Two brackets, one at each front corner, fix a 1U server case to a 19-inch rack and carry its pull handles. Millimetres; x outward from the case's side, y back from its front face, z from mid-height.
- Rack: holes at x 17.55, z ±15.875, for M6 screws with 15 cup washers. The post begins at x 10. The front reaches x 26.3 and is 43.65 high.
- Case side: M4 threads at y 8.2, z ±14.8. Whatever lies along the side must pass the post.
- Handle: foot on the front at x 0 to 10, with M3 threads at x 6.5, z ±17.8, screwed from behind.
- Loads: 150 N forward on the handle. Also half of an 85 N case, its weight acting 210 behind the front, if no shelf carries it.
- Seen from the front; handled often.
- 6,000 a year.

The hanging case is the hard load. Half of 85 N acting 210 back gives 42.5 x 210 / 29.6 = 302 N at the lower side screw. From the washer's edge to the leg is 8. Half the ear's height at 2.0 thick has a modulus of 14.5 mm³, so the stress is 166 MPa. S235 steel bears that; 1.0 sheet would not.

The ear is an angle: a front flat out to x 26.3 and a leg 13 deep along the side. The rack slots are 10.5 x 6.6, which lets an M6 screw move 2.25 outward to suit the posts. The 8 above then grows to 10.3 and the stress to 214 MPa, which S235 still bears. Inward the screw has only 0.05, as the 15 washer meets the handle's foot. Where the posts stand closer, 12 washers must be fitted instead: they give 1.5 inward, and at 9.5 from the leg the stress is at most 198 MPa.

The side screws are countersunk, so the leg passes the post with 8 to spare. The handle screws are countersunk from behind, 0.5 clear of the bend.

Every hole is symmetrical about mid-height, so one part turned over serves both corners. It is pierced and blanked in a press die, folded, drilled in a jig and powder coated black.

The part in FreeCAD (millimetres):

```python
"""Ear. The right ear, about the middle of the chassis' front corner; turned over, it is the left one."""

import FreeCAD as App
import Part
from FreeCAD import Vector

WIDTH = 430
HEIGHT = 44
T = 1  # sheet
SIDE = WIDTH / 2
MID = HEIGHT / 2
FIT = 0.2
TRAY_Y = T + FIT
CSK_D = 4.7
CSK_HOLE = 3.3
UPPER_SCREW_Z = 36.8
EAR_CLEAR = 4.4
EAR_CSK_D = 6
EAR_SCREW_Y = TRAY_Y + 7
RACK_W, RACK_H, RACK_HOLES = 482.6, 43.65, (465.1, 31.75)
EAR_T, EAR_R, EAR_LEG, EAR_CORNER, EAR_SLOT = 2, 1.6, 13, 2, (10.5, 6.6)
HANDLE_H = 41.6
HANDLE_BAR = 6
HANDLE_SCREWS = HANDLE_H - HANDLE_BAR
HANDLE_SCREW_X = 221.5  # in the middle of what bears on the ear's flat
EAR_W = RACK_W / 2 - SIDE


def edges_at(shape, point):
    return [e for e in shape.Edges if (e.CenterOfMass - point).Length < 1e-4]


def slot(x, z):
    r = EAR_SLOT[1] / 2
    h = EAR_SLOT[0] / 2 - r
    a, b = Vector(x - h, 0, z - r), Vector(x + h, 0, z - r)
    c, d = Vector(x + h, 0, z + r), Vector(x - h, 0, z + r)
    wire = Part.Wire([
        Part.LineSegment(a, b).toShape(),
        Part.Arc(b, Vector(x + h + r, 0, z), c).toShape(),
        Part.LineSegment(c, d).toShape(),
        Part.Arc(d, Vector(x - h - r, 0, z), a).toShape(),
    ])
    return Part.Face(wire).extrude(Vector(0, EAR_T, 0))


def csk_hole(pos, direction, hole_d, csk_d):
    """Through the sheet, with a 90 degree countersink at pos."""
    hole = Part.makeCylinder(hole_d / 2, EAR_T, pos, direction)
    return hole.fuse(Part.makeCone(csk_d / 2, 0, csk_d / 2, pos, direction))


outline = [(0, 0), (EAR_W, 0), (EAR_W, EAR_T), (EAR_T, EAR_T), (EAR_T, EAR_LEG), (0, EAR_LEG), (0, 0)]
profile = Part.makePolygon([Vector(x, y, -RACK_H / 2) for x, y in outline])
ear = Part.Face(profile).extrude(Vector(0, 0, RACK_H))

# the bend, outside and inside
ear = ear.makeFillet(EAR_R + EAR_T, edges_at(ear, Vector(0, 0, 0)))
ear = ear.makeFillet(EAR_R, edges_at(ear, Vector(EAR_T, EAR_T, 0)))
# the corners: the only edges as long as the sheet is thick
ear = ear.makeFillet(EAR_CORNER, [e for e in ear.Edges if abs(e.Length - EAR_T) < 1e-4])

for s in (-1, 1):
    ear = ear.cut(slot(RACK_HOLES[0] / 2 - SIDE, s * RACK_HOLES[1] / 2))

    side_screw = Vector(EAR_T, EAR_SCREW_Y, s * (UPPER_SCREW_Z - MID))
    ear = ear.cut(csk_hole(side_screw, Vector(-1, 0, 0), EAR_CLEAR, EAR_CSK_D))

    handle_screw = Vector(HANDLE_SCREW_X - SIDE, EAR_T, s * HANDLE_SCREWS / 2)
    ear = ear.cut(csk_hole(handle_screw, Vector(0, -1, 0), CSK_HOLE, CSK_D))

result = ear
Part.show(result)
```
